- Holds an emergency stop switch on the side of a closed steel post, 750 mm above the ground.
- The switch has a 22 mm threaded neck, a 28 mm collar in front and a ring nut behind.
- The post's face is flat, 100 mm wide and dark grey. Centred on the switch's axis it has a 36 mm opening and four M4 threads on a 52 × 52 mm square.
- The post can't be reached from inside.
- People hit the button with a fist: allow 500 N.
- The stop must be seen at once from a few metres away.
- Rain and mud; 160 needed a year.

Since nobody can reach into the post, the switch has to be nutted to something loose first and then screwed on from outside. A flat plate does that.

It is 70 mm square, so the screw holes on 52 mm have 9 mm to each edge, and the whole 36 mm opening is covered. The centre hole is 22.5 mm for the switch's neck. The screw holes are 4.5 mm, which lets the plate shift a little to meet the post's threads.

A fist's 500 N goes through the 28 mm collar, and the post supports the plate from 36 mm outward. Only a 4 mm wide ring is left to bend, so 1.5 mm sheet is enough. I laser-cut it from DC01 with 5 mm corners and powder coat it yellow, so that the red button stands out against the grey post.

The part in CadQuery (millimetres):

```python
"""Stop plate."""

import cadquery as cq

SHEET = 1.5
CLEAR = {3: 3.4, 4: 4.5, 6: 6.6, 8: 9, 10: 11, 12: 13.5, 20: 22}  # ISO 273 medium
STOP_CUT = 22.5
STOP_PLATE = 70
STOP_SCREWS = (52, 52)

w = STOP_PLATE
h = STOP_PLATE
thickness = SHEET
corner = 5

result = (
    cq.Workplane("XY")
    .box(w, h, thickness, centered=(True, True, False))
    .edges("|Z")
    .fillet(corner)
    .faces(">Z")
    .workplane(origin=(0, 0, thickness))
    .hole(STOP_CUT)
    .faces(">Z")
    .workplane(origin=(0, 0, thickness))
    .rarray(*STOP_SCREWS, 2, 2)
    .hole(CLEAR[4])
)
```
